One person lowers a 12 kg battery, by its handles, through a window in the top of a warehouse cart. This part guides it down onto a socket that mates blind and tolerates 1.5 mm of error each way.

- Pack: 175 across, 325 long. The frame's side plate stands 1.5 from its right side and serves as one guide.
- The plug sticks out 18 from the middle of the pack's rear end, 42 to 76 above the floor. Its socket is 70 wide on the floor there.
- A pack put in back to front must not go down.
- Window: 178 x 368, centred on the pack; cover's underside 150 above the floor.
- Frame walls stand 23 from the front and rear of the pack, their top edges rounded away at about 10 mm radius. Electronics begin 9.5 from its left side.
- 400 a year.

The side plate already guides one side, so I need three more: a back and two legs, folded from one laser-cut blank. S235 at 2.28 mm is enough to steer 12 kg. It welds into the frame and, with 1.5 of play, takes under 4 of the 9.5 mm on the left.

The window is 20 longer than the guided space at each end. From 112 above the floor the legs therefore lean out 30 degrees and reach the window's edge at 148.5, so the pack cannot catch on a step. The rounded wall tops leave room for the lean.

The legs differ on purpose. The rear one is 50 long and stops about 6 short of the socket. The front one runs right across to the side plate, so a pack turned round lands with its plug on that leg and stays up.

CAD program (CadQuery, mm):

```python
"""Battery well. Guides the pack on three sides; the side plate is the fourth. The legs flare out to the cover's window, and the front one runs right across, so that it stops the plug of a pack turned round. The origin is on the floor, at the back's inner face, 1.5 left of the pack and midway along it; x runs to the right and y to the rear"""

import math
import cadquery as cq

T23 = 2.28
BEND_R = 2.5
PACK_W = 175
PACK_L = 325
PACK_PLAY = 1.5
WELL_LEG = 50
WELL_H = 112
WELL_TOP = 148.5
FLARE = 30
FLARE_CLEAR = 18
UP = (0, 0, 1)
RIGHT = (1, 0, 0)
BOTH = (-1, 1)

set_back = BEND_R + T23


def fold(start, end, heading, toward, high, angle=90):
    """A bend and its flange. start to end is where the flat stops, on the bend's outer face; high is the flange's straight length and the set-back of a square bend."""
    along = cq.Vector(end) - cq.Vector(start)
    normal = cq.Vector(heading).cross(cq.Vector(toward))

    def on_bend(r, turn):
        a = math.radians(turn)
        return (r * math.sin(a), set_back - r * math.cos(a))

    return (
        cq.Workplane(cq.Plane(origin=start, xDir=heading, normal=normal))
        .moveTo(0, 0)
        .threePointArc(on_bend(set_back, angle / 2), on_bend(set_back, angle))
        .polarLine(high - set_back, angle)
        .polarLine(T23, angle + 90)
        .polarLine(set_back - high, angle)
        .threePointArc(on_bend(BEND_R, angle / 2), (0, T23))
        .close()
        .extrude(along.dot(normal))
    )


outer = PACK_L / 2 + PACK_PLAY + T23
half, lean = outer - set_back, math.radians(FLARE)
flare = (WELL_TOP - WELL_H - set_back * math.sin(lean)) / math.cos(lean)

well = (
    cq.Workplane(origin=(-T23, -half, 0))
    .box(T23, 2 * half, WELL_H, centered=False)
    .union(
        cq.Workplane(origin=(-T23, T23 - half, WELL_H))
        .box(T23, 2 * (half - T23), WELL_TOP - WELL_H, centered=False)
    )
)
for s, leg in zip(BOTH, (PACK_W + 2 * PACK_PLAY + T23, WELL_LEG)):
    well = well.union(
        fold((-T23, s * half, 0), (-T23, s * half, WELL_H), (0, s, 0), RIGHT, leg)
    )
    y = s * (outer - T23)
    well = well.union(
        fold(
            (FLARE_CLEAR, y, WELL_H),
            (min(leg - T23, PACK_W - FLARE_CLEAR), y, WELL_H),
            UP,
            (0, s, 0),
            flare + set_back,
            FLARE,
        )
    )

result = well
```
